A drone's arm is a 40 mm carbon tube, but the rotor unit at its tip clamps on 30 mm. We need the piece between them. Distances run outward from the tube's end.

1. The tube is 36 mm inside, with a level 4.1 mm cross hole 26 mm inside its end.
2. The rotor unit's clamp is bored 30.1 mm and starts at 48 mm. It needs a definite stop there.
3. The rotor's axis is at 78 mm. M3 screws come through the clamp from both sides at 77 mm, level, and must set that axis upright.
4. Leads turn upward just beyond the rotor's axis, so nothing may reach past 100 mm.
5. Two 5 mm leads and one of 3 mm pass through the middle.
6. Loads: 220 N of thrust at the rotor's axis, and 9 N m of motor torque about it.
7. Rain, -20 to 50 °C. 300 a year.

The piece is round and hollow, so it is turned and bored from 7075-T6. A plug 35.9 mm across goes 36 mm into the tube and is bonded and riveted there. A 40 mm rim stops it on the tube's end.

A cone leads down to a 32 mm shank. At 48 mm this steps to the 30 mm neck, and the 1 mm shoulder is the clamp's stop. The neck ends at 98 mm.

Thrust gives 220 N x 78 mm = 17 N m at the tube's end, only about 10 MPa in the plug. The neck's 2.5 mm wall is set by the side screws: it gives an M3 thread five turns. The bore narrows from 32 to 25 mm in tapers, but the leads still meet a step where the plug's inner end stands 2 mm proud of the tube's wall. Left square, that edge or the neck's at 98 mm, where the leads turn upward, can chafe them through, so both edges of the bore are rounded to 1 mm.

Rivet holes and side threads are drilled in one jig. They lie in one plane, so the side screws bring the rotor upright. Anodising separates the aluminium from the carbon.

The model, in OpenSCAD:

```openscad
// Reducer. Its z runs outward from the tube's end, and its cross holes lie along x, which is level.
// TUBE_END, NECK_END, PLUG_RIVET_X, NECK_SCREW_X and JAW_IN are measured from the rotor's axis.

$fn = 96;

TUBE_D = 40;
TUBE_BORE = 36;
SLIP = 0.1;  // play of a tube in a clamp or socket
RIVET_HOLE = 4.1;
TUBE_END = -78;
NECK_D = 30;
NECK_BORE = 25;
NECK_END = 20;
PLUG_L = 36;
PLUG_BORE = 32;
CONE_L = 13;
SHANK_D = 32;  // the mount stops on the shank's shoulder
SHANK_BORE = 27;
PLUG_RIVET_X = -104;
NECK_SCREW_X = -1;
JAW_IN = -30;
BORE_ROUND = 1;  // at both ends of the bore, where the leads would chafe on a square edge

NECK_L = NECK_END - TUBE_END;
SHANK_L = JAW_IN - TUBE_END;

function arc(centre, r, from, to, steps = $fn / 4) =
    [for (i = [0 : steps])
        let (a = from + (to - from) * i / steps)
        centre + r * [cos(a), sin(a)]];

// A hole along x, right through the part.
module cross_hole(z, d) {
    translate([-TUBE_D, 0, z])
        rotate([0, 90, 0])
            cylinder(d = d, h = 2 * TUBE_D);
}

// Profiles are (radius, z).
REDUCER_NECK = [
    [NECK_D / 2 - 0.5, NECK_L],
    [NECK_D / 2, NECK_L - 0.5],
    [NECK_D / 2, SHANK_L],
    [SHANK_D / 2, SHANK_L],
    [SHANK_D / 2, CONE_L],
    [TUBE_D / 2, 3]
];
REDUCER_PLUG = [
    [TUBE_D / 2, 0],
    [(TUBE_BORE - SLIP) / 2, 0],
    [(TUBE_BORE - SLIP) / 2, 0.5 - PLUG_L],
    [(TUBE_BORE - SLIP) / 2 - 0.5, -PLUG_L]
];
REDUCER_INSIDE = concat(
    arc([PLUG_BORE / 2 + BORE_ROUND, BORE_ROUND - PLUG_L], BORE_ROUND, 270, 180),
    [
        [PLUG_BORE / 2, 3],
        [SHANK_BORE / 2, 9],
        [SHANK_BORE / 2, SHANK_L - 8],
        [NECK_BORE / 2, SHANK_L - 4]
    ],
    arc([NECK_BORE / 2 + BORE_ROUND, NECK_L - BORE_ROUND], BORE_ROUND, 180, 90)
);

difference() {
    rotate_extrude()
        polygon(concat(REDUCER_NECK, REDUCER_PLUG, REDUCER_INSIDE));
    cross_hole(PLUG_RIVET_X - TUBE_END, RIVET_HOLE);
    cross_hole(NECK_SCREW_X - TUBE_END, 3);
}
```
